Four small cushions soften the end of a slide's travel at creep speed, two on each end cap, which makes 6,000 a year. Each is pushed by hand into a blind hole 2.5 mm in diameter and 5.5 mm deep, with a steel strip lying 3.5 mm below the hole's axis and the cap's top 2.7 mm above it; a plastic cover meets the cushion with a rounded face that leans 11° there, its upper part foremost, and a metal stop ends the travel when cover and cap are 1.2 mm apart on the hole's axis. Grease may reach it, the air is at 0 to 60 °C, and the cover should see no more than about 60 N from each.

Grease rules out natural rubber, so this is NBR, pressed in a mould that parts under the head. The head is 2.3 mm high and is squeezed by 1.1 mm on its axis, about half, before the metal stop takes over; the tip's upper edge, which the leaning cover meets first, gives 1.4 mm.

It tapers from 4.6 mm to 2.8 mm, so the force builds up gently. For rubber of about 70 Shore A I estimate 60 N at full squeeze, still to be tested. The 4.6 mm rim is 1.2 mm clear of the strip at rest. At full squeeze the head bulges to about 6 mm across, which still leaves about 0.5 mm.

The stem is 2.6 mm thick and 4 mm long, with two 3 mm barbs. They grip the 2.5 mm hole without glue, and a worn buffer can be pulled out and replaced. The hole is 1.5 mm deeper than the stem, so the head always seats on the cap.

The part in CadQuery (millimetres):

```python
"""Buffer. Rubber cushion with a barbed push-in stem. Its head stands on z = 0."""

import cadquery as cq

BUFFER_D, BUFFER_TIP_D, BUFFER_H, BUFFER_RIM = 4.6, 2.8, 2.3, 0.8
BUFFER_STEM_D, BUFFER_STEM_L, STEM_BARB_D, STEM_BARB_PITCH, STEM_BARB_LEAD, STEM_BARB_LAND = 2.6, 4, 3, 1.7, 1, 0.3

stem, barb, crest = BUFFER_STEM_D / 2, STEM_BARB_D / 2, STEM_BARB_LEAD + STEM_BARB_LAND
barbs = [(r, k * STEM_BARB_PITCH + up - BUFFER_STEM_L) for k in range(2) for r, up in ((stem, 0), (barb, STEM_BARB_LEAD), (barb, crest), (stem, crest))]

result = (
    cq.Workplane("XZ")
    .polyline([(0, -BUFFER_STEM_L), *barbs, (stem, 0), (BUFFER_D / 2, 0), (BUFFER_D / 2, BUFFER_RIM),
               (BUFFER_TIP_D / 2, BUFFER_H), (0, BUFFER_H)])
    .close()
    .revolve(360, (0, 0, 0), (0, 1, 0))
)
```
